The turret of a robot arm is turned by a motor beside its axis. This gear sits on the axis and passes the motor's torque to the input of a hollow reducer.

Heights are from the input's flange face, upward.

- Input: flange 96 mm across with six M5 through threads on an 82 mm circle, and above it a ground sleeve of 60.01 mm.
- Motor pinion: 29 teeth, module 1.5, 20°, axis 93 mm away, teeth from 2 to 18 mm.
- A ball bearing, 60 by 78 by 10 mm, sits on the same sleeve from 18 mm up. Only its inner ring, 65.8 mm across, may be touched.
- Room: 154 mm across, up to 20 mm high.
- Peak torque 71 N m, both ways, at up to 910 rpm, in grease.
- 300 a year.

Centre distance and pinion settle the teeth: 2 × 93 / 1.5 − 29 = 95, which makes the gear 145.5 mm over its tips and leaves about 4 mm to the wall of its room.

At the peak the tooth force is 71 / 0.07125 = 1000 N. On a 14 mm face that gives a contact pressure near 700 MPa, too close to the limit of soft steel for a drive that reverses all day. So it is 16MnCr5, hobbed and case-hardened, with the bore ground afterwards to 60.03 mm. It slips over the sleeve and is centred by it.

Six M5 drive it by friction; each has only 290 N to carry. Their heads are sunk 7.5 mm, clear of the bearing. A 2 mm step of 96 mm below matches the flange and lifts the teeth to the pinion. Another of 64 mm above meets the bearing's inner ring alone.

The part in CadQuery (millimetres):

```python
"""J1 centre gear."""

import math
import cadquery as cq

CLEARANCE = {5: 5.5}
COUNTERBORE = {5: 9.5}
MODULE, PRESSURE_ANGLE, BACKLASH = 1.5, 20, 0.08


def polar(r, angle):
    return r * math.cos(math.radians(angle)), r * math.sin(math.radians(angle))


def half_gap(teeth, r):
    """Half the angle between two involute teeth at that radius."""
    pitch, involute = MODULE * teeth / 2, lambda a: math.tan(a) - a
    angle = math.radians(PRESSURE_ANGLE)
    return math.degrees(math.pi / 2 / teeth + BACKLASH / 2 / pitch + involute(math.acos(min(pitch * math.cos(angle) / r, 1))) - involute(angle))


def spur_radii(teeth):
    """Root, start of the flank, pitch and tip."""
    return [MODULE * (teeth / 2 + k) for k in (-1.25, -0.95, 0, 1)]


teeth = 95
bore = 60.03  # its bore passes over the bearing's seat
face = (2, 16)
hubs = [(96, 0, 2), (64, 16, 18)]  # diameter, from, to
screw, grip, screw_circle = 5, 8.5, 82  # from the centre gear's shoulder

root, *flank = spur_radii(teeth)
tip = flank[2]
step = 360 / teeth

outline = cq.Workplane("XY", origin=(0, 0, face[0])).moveTo(*polar(tip, step / 2 - half_gap(teeth, tip)))
for k in range(teeth):
    middle = (k + 0.5) * step
    down, up = ([polar(r, middle + side * half_gap(teeth, r)) for r in flank] for side in (-1, 1))
    outline = (
        outline.threePointArc(down[1], down[0])
        .threePointArc(polar(root, middle), up[0])
        .threePointArc(up[1], up[2])
        .threePointArc(polar(tip, middle + step / 2), polar(tip, middle + step - half_gap(teeth, tip)))
    )
part = outline.close().extrude(face[1] - face[0])

for d, z0, z1 in hubs:
    part = part.union(cq.Workplane("XY", origin=(0, 0, z0)).circle(d / 2).extrude(z1 - z0))

# bore, chamfered at both ends
part = part.cut(cq.Workplane("XY").circle(bore / 2).extrude(hubs[-1][2]))
part = part.faces("<Z or >Z").edges(cq.selectors.RadiusNthSelector(0)).chamfer(0.3)

# counterbored screw holes
result = (
    part.copyWorkplane(cq.Workplane("XY", origin=(0, 0, face[1])))
    .polarArray(screw_circle / 2, 0, 360, 6)
    .cboreHole(CLEARANCE[screw], COUNTERBORE[screw], face[1] - grip)
)
```
